Two joined fingers of a prosthetic hand swing through 36° on a fixed steel pin of 5.96 mm diameter, and something has to keep them off the hand's rear plate. The plate is phenolic laminate; from its face to the nearest finger is 5.5 mm, and about 0.15 mm of that should remain as end play. The finger's root is a flat aluminium disc of 13 mm diameter with a bronze bush of 8 mm flush in its middle. The bush has a 6 mm bore and runs through both fingers, 20.4 mm long. Side forces are small, the silicone on the fingers leaves their roots bare, and nobody will oil this place in service. Make 600 a year.

With slow swings, small side forces and no oil in service, this wants a plastic that slides dry on both aluminium and laminate. Acetal does that, weighs little and turns cleanly from bar.

The length is 5.35 mm, the gap less its end play. The outside is 13 mm, the same as the finger's root. The contact therefore reaches past the bronze bush onto the aluminium around it and spreads the side force, without standing out beyond the root. It is the bush that keeps the fingers from tilting: its 0.04 mm of play over 20.4 mm lets them lean by 0.1°, while 0.15 mm of end play over the ring's 12.4 mm face would allow 0.7°.

The bore is 6.1 mm, 0.14 mm over the pin, so the ring stays loose and can turn with either neighbour. Small chamfers at the edges keep burrs off the sliding faces.

CAD program (build123d, mm):

```python
"""Finger spacer."""

from build123d import *

REAR_IN = -5.5
ROOT_R = 6.5
FINGER_Z = (0, 14.4)
PIVOT_D = 6
LEAD_IN = 0.3


def stepped(steps, bore=0, start=0):
    """Half section (r, z) of a turned piece: steps of (diameter, length, edge break) upward from start, and a bore with lead-ins."""
    points, z = [], start
    for k, (d, length, *edge) in enumerate(steps):
        c = edge[0] if edge else LEAD_IN
        low, high = c and (k == 0 or steps[k - 1][0] < d - 2 * c), c and (k == len(steps) - 1 or steps[k + 1][0] < d - 2 * c)
        points += [(d / 2 - c, z), (d / 2, z + c)] if low else [(d / 2, z)]
        z += length
        points += [(d / 2, z - c), (d / 2 - c, z)] if high else [(d / 2, z)]
    c = 0.2 if bore else 0
    inside = [(bore / 2 + c, z), (bore / 2, z - c), (bore / 2, start + c), (bore / 2 + c, start)] if bore else [(0, z), (0, start)]
    return points + inside


def section(points):
    with BuildSketch(Plane.XZ) as half:
        Polygon(*points, align=None)
    return half.sketch


END_PLAY = 0.15
FINGER_SPACER_BLANK = stepped([(2 * ROOT_R, FINGER_Z[0] - REAR_IN - END_PLAY)], PIVOT_D + 0.1)
blank = FINGER_SPACER_BLANK

with BuildPart() as piece:
    revolve(section(blank), Axis.Z)

result = piece.part
```
